Please design the side wall of the box under our humanoid's turning torso. Two walls stand upright, with middles 118 mm apart, and carry everything above. We need 4 a year, for indoor use.

Datum: the middle of the wall's foot, on the line of its screws. The base plate below sends up M5 screws 22 mm ahead and behind, which enter 10 mm. The top plate lies 78 mm higher, is 100 mm deep, and sends down M5 screws at 42 mm ahead and behind, also 10 mm in. A motor plate butts against the inner face, which must lie 5 mm inside the screw line. Its M4 screws come from outside, 37.5 mm up, at 27 and 43 mm behind the middle.

Worst load: a 78 N push 685 mm above the foot, forward or sideways, shared by both walls, plus 12 kg of torso.

The push gives 78 x 0.685 = 53 N m at the foot, so 27 N m for each wall. Pushed forward, a wall bends in its own plane, where it is very stiff. Over screws 44 mm apart this is about 610 N, which an M5 thread carries easily in aluminium. Pushed sideways, the walls pull and press with 53 / 0.118 = 450 N.

A plain plate is therefore enough: 100 mm deep like the top plate, 78 mm high and 10 mm thick. With the inner face 5 mm away, 10 mm puts the M5 threads in the middle of the edge, with 2.5 mm of metal on each side. They are 14 mm deep, so a 10 mm screw end never bottoms.

The outline is laser-cut from 6061, 2 mm too high. Foot and top are then milled square to the faces and down to 78 mm, with both walls of a box clamped together, since these two edges set how square the box stands and a laser leaves them rough and slightly slanted. The edge holes are drilled and tapped in a jig. Two 4.5 mm holes let the motor plate's screws through.

CAD program (CadQuery, mm):

```python
"""Waist cheek."""

import cadquery as cq

CLEAR = {2: 2.4, 3: 3.4, 4: 4.5, 5: 5.5, 6: 6.6}  # clearance holes
PEDESTAL_H = 650
POST_H = 155
BASE = (176, 106, 10)
BASE_Z = PEDESTAL_H + POST_H + BASE[2]
BOX_D = 100
BOX_T = 10
BOX_H = 88
BOX_FOOT_Y = 22
BOX_TOP_Y = 42
BOX_Z = BASE_Z + BOX_H
WAIST_SPIGOT = (56, 18)
PULLEY_HUB = (28.5, 3)
PULLEY_FACE = 11
MOTOR_PLATE_T, MOTOR_TO_BELT, MOTOR_PLATE_Y = 8, 22.5, (27, 43)

WAIST_PULLEY_Z = BOX_Z - WAIST_SPIGOT[1]
WAIST_MOTOR_Z = WAIST_PULLEY_Z - PULLEY_HUB[1] - PULLEY_FACE - MOTOR_TO_BELT

foot_holes = (
    cq.Workplane("XY")
    .pushPoints([(0, -BOX_FOOT_Y), (0, BOX_FOOT_Y)])
    .circle(5 / 2)
    .extrude(14)
)
top_holes = (
    cq.Workplane("XY", origin=(0, 0, BOX_H - BOX_T))
    .pushPoints([(0, -BOX_TOP_Y), (0, BOX_TOP_Y)])
    .circle(5 / 2)
    .extrude(-14)
)
motor_plate_holes = (
    cq.Workplane("YZ", origin=(-BOX_T / 2, 0, 0))
    .pushPoints([(y, WAIST_MOTOR_Z + MOTOR_PLATE_T / 2 - BASE_Z) for y in MOTOR_PLATE_Y])
    .circle(CLEAR[4] / 2)
    .extrude(BOX_T)
)

cheek = (
    cq.Workplane("XY")
    .box(BOX_T, BOX_D, BOX_H - BOX_T, centered=(True, True, False))
    .cut(foot_holes)
    .cut(top_holes)
    .cut(motor_plate_holes)
)

result = cheek
```
